- One sheet of the outer ring of a motor's stator, which closes the magnetic circuit round twelve wound teeth.
- The teeth belong to a separate star of 100 sheets, 0.5 mm each. Every one needs its own ring sheet.
- Teeth: 4.2 mm wide, with flat tips 24.48 mm from the axis, at 15° and every 30° on. The wound star slides in along the axis.
- Coils and liners between the teeth reach out to a flat 23.78 mm from the axis.
- Housing: an aluminium bore of 54 mm, which reaches 115 °C and must still grip.
- A 3 mm dowel in the housing, 27.5 mm off axis at 75°, guides and keys the stack.
- Torque on the whole stack: 4 Nm at peak.
- 300,000 a year.

At 300,000 a year a progressive die is the obvious way, in the same 0.5 mm sheet as the star. The steel is M400-50A.

The hole has twelve sides, 23.8 mm from the axis, which lie flat over the coils. In the middle of each side is a socket, 4.24 mm wide and reaching out to 24.5 mm. That leaves 0.02 mm round the tooth, enough to slide and be bonded with hardly any air gap in the iron.

Outside it measures 54.08 mm. The 0.08 mm of grip exceeds the 0.056 mm that the aluminium gains on the steel at 115 °C, though tolerances can use up the difference, so the stack needs bonding too.

The notch for the dowel is part of a 3.1 mm circle about the dowel's axis, just outside the rim, where the notch is 2.93 mm wide. It lies over a tooth and leaves 1.45 mm of steel there, the narrowest place; at the corners between the teeth there are 2.4 mm.

The part in FreeCAD (millimetres):

```python
"""Yoke lamination."""

import math
import FreeCAD as App
import Part
from FreeCAD import Vector

STATOR_D = 54
STATOR_GRIP = 0.08
SLOTS = 12
SHEET_T = 0.5
TOOTH_W, TOOTH_TIP, TOOTH_PLAY, YOKE_AT = 4.2, 24.5, 0.02, 23.8  # each tooth's tip is bonded in a socket of the yoke
HALF_SLOT = 180 / SLOTS
STATOR_PIN_R = 27.5
STATOR_PIN_ANGLE = 75
STATOR_NOTCH_D = 3.1


def polar(radius, degrees):
    return Vector(radius * math.cos(math.radians(degrees)), radius * math.sin(math.radians(degrees)), 0)


STATOR_PIN_SPOT = polar(STATOR_PIN_R, STATOR_PIN_ANGLE)


def yoke_hole():
    """A flat over each coil, with a socket for the tooth in its middle."""
    corner_r = YOKE_AT / math.cos(math.radians(HALF_SLOT))
    half_w = TOOTH_W / 2 + TOOTH_PLAY
    socket = [
        Vector(YOKE_AT, -half_w, 0),
        Vector(TOOTH_TIP, -half_w, 0),
        Vector(TOOTH_TIP, half_w, 0),
        Vector(YOKE_AT, half_w, 0),
    ]
    points = []
    for i in range(SLOTS):
        corner_angle = 2 * HALF_SLOT * i
        turn = App.Rotation(Vector(0, 0, 1), corner_angle + HALF_SLOT)
        points.append(polar(corner_r, corner_angle))
        points.extend(turn.multVec(p) for p in socket)
    return Part.Face(Part.makePolygon(points + [points[0]]))


hole = yoke_hole().extrude(Vector(0, 0, SHEET_T))
notch = Part.makeCylinder(STATOR_NOTCH_D / 2, SHEET_T, STATOR_PIN_SPOT)
part = Part.makeCylinder((STATOR_D + STATOR_GRIP) / 2, SHEET_T)
part = part.cut(hole).cut(notch)

result = part
Part.show(result)
```
